Weld current must not pass from a gun's fixed copper arm into its aluminium frame, and this part separates the two where they are bolted together. The arm is 38.1 mm thick with 3 mm chamfers along its edges, and meets the frame's flat face over a height of 106 mm; the gap between them is 3 mm, and three insulating bushes, 20 mm across, cross it on the centre line, 34 mm apart. The screws press the joint together with about 56 kN, and each weld adds a bending moment of 400 N m, with spatter and damp about; 1,500 are needed a year.

This joint must stay stiff, so the material has to bear pressure as well as insulate. The arm touches over about 32 × 106 mm, less three holes: 56 kN on 2,420 mm² is 23 MPa. The weld's moment adds or takes away about 9, so the joint never opens. Phenolic laminate bears this, where a soft plastic would creep and let the screws go slack.

The piece is a flat blank of 3 mm sheet, its outline and holes routed in one set-up. A laser would char the laminate, and carbon on the cut edges could lead current from the arm to the frame.

- Its width of 44 mm stands about 3 mm past the arm on each side, so spatter and dirt can't easily bridge the gap.
- Its height of 106 mm fills the whole joint.
- Holes of 20.3 mm clear the bushes. These locate the arm themselves, so the sheet needs no close fit.
- The corners are rounded by 3 mm.

CAD program (CadQuery, mm):

```python
"""Insulator."""

import cadquery as cq

BUSH_D, INSULATOR_SHEET = 20, 3
C_ARM_BOLT_SPOTS = [(0, -34), (0, 0), (0, 34)]

result = (
    cq.Workplane("XY")
    .rect(44, 106)
    .extrude(INSULATOR_SHEET)
    .edges("|Z")
    .fillet(3)
    .cut(
        cq.Workplane("XY")
        .pushPoints(C_ARM_BOLT_SPOTS)
        .circle((BUSH_D + 0.3) / 2)
        .extrude(INSULATOR_SHEET)
    )
)
```
